A child's trunk support slides up and down a square steel post, and this part joins the two. All sizes are from the post's axis. The post is 30 mm square, painted, with corners of at least R2.25. The support's upright spine is a rectangular tube, 30 mm wide and 20 mm deep, centred 83 mm ahead; a pad plate lies just in front of it. Two 6 mm cross bolts, 28 mm apart in height, hold the spine. An 8 mm lock pin with a 50 mm grip crosses the post from the side, and an M6 knob from behind presses on the post to take up play. At the bottom of its travel the part lands on a 25 mm tube end, 48 mm ahead. It carries 500 N down, up to 326 mm ahead, and 500 N back at the pad. 400 a year.

The load far in front tries to cock the part on the post: 500 N × 326 mm = 163 N m. A 50 mm high bore spreads this to about 15 MPa at its ends. The bore is broached 30.4 mm square with R2 corners, so it bears on the post's flats and clears its corners.

At 400 a year the body is milled from 6061-T6. Round the post it is 49.5 mm wide, which leaves the pin's 50 mm grip 0.5 mm of end play. The 8.2 mm pin hole is at mid-height, with the M6 thread behind it.

Ahead of the post it narrows to a 24 mm neck, which sees only about 15 MPa and lands on the tube end. It then opens into a fork with a 30.4 mm slot and 5.8 mm cheeks that straddle the spine. The fork stops 1 mm behind the spine's front face, clear of the pad plate.

The model, in CadQuery:

```python
"""Trunk carrier."""

import cadquery as cq

LEAD_IN = 0.5
TRUNK_PIN_D, TRUNK_PIN_GRIP = 8, 50
PIN_PLAY, PIN_END_PLAY = 0.2, 0.5
POST_Y = 560
INNER_BORE, INNER_BORE_R = 30.4, 2  # the bore bears on the post's flats and clears its corners
CARRIER_W = 42
TRUNK_CARRIER_H = 50
TRUNK_CARRIER_BACK = 26
TRUNK_NECK_W = 24
TRUNK_BOLTS = (11, 39)
TRUNK_CARRIER_W = TRUNK_PIN_GRIP - PIN_END_PLAY
HOOP_Y = 477
SPINE_W = 30
SPINE_T = 20
SPINE_FRONT, SPINE_BACK = HOOP_Y - SPINE_T / 2, HOOP_Y + SPINE_T / 2


def rounded(corners, mirrored=False):
    """An outline through corners (x, y, radius); mirrored adds the half at -x."""
    if mirrored:
        corners = [*corners, *((-x, y, r) for x, y, r in reversed(corners))]
    points = [(x, y) for x, y, _ in corners]
    outline = cq.Sketch().polygon([*points, points[0]])
    for x, y, r in corners:
        if r:
            outline = outline.reset().vertices(cq.selectors.NearestToPointSelector((x, y, 0))).fillet(r)
    return outline.reset()


FORK_FRONT, FORK_SLOT = SPINE_FRONT + 1 - POST_Y, SPINE_W + 0.4


def trunk_carrier_outline():
    neck, wide, fork = TRUNK_NECK_W / 2, TRUNK_CARRIER_W / 2, CARRIER_W / 2
    return rounded([(fork, FORK_FRONT, 2), (fork, FORK_FRONT + 26, 8), (neck, FORK_FRONT + 36, 10), (neck, -28, 10), (wide, -15, 14), (wide, TRUNK_CARRIER_BACK, 16)], mirrored=True)


middle = TRUNK_CARRIER_H / 2
bore = cq.Workplane("XY").rect(INNER_BORE, INNER_BORE).extrude(TRUNK_CARRIER_H).edges("|Z").fillet(INNER_BORE_R)
slot = (
    cq.Workplane("XY")
    .box(FORK_SLOT, SPINE_T, TRUNK_CARRIER_H, centered=(True, True, False))
    .translate((0, HOOP_Y - POST_Y, 0))
)
bolts = (
    cq.Workplane("YZ")
    .pushPoints([(HOOP_Y - POST_Y, z) for z in TRUNK_BOLTS])
    .circle(6.2 / 2)
    .extrude(TRUNK_CARRIER_W, both=True)
)
pin = (
    cq.Workplane("YZ")
    .center(0, middle)
    .circle((TRUNK_PIN_D + PIN_PLAY) / 2)
    .extrude(TRUNK_CARRIER_W, both=True)
)
screw = cq.Workplane("XZ").center(0, middle).circle(6 / 2).extrude(-TRUNK_CARRIER_BACK)  # M6

carrier = (
    cq.Workplane("XY")
    .placeSketch(trunk_carrier_outline())
    .extrude(TRUNK_CARRIER_H)
    .cut(bore)
    .faces("|Z")
    .edges()
    .chamfer(LEAD_IN)
    .cut(slot)  # straddles the spine
    .cut(bolts)
    .cut(pin)
    .cut(screw)
)

result = carrier
```
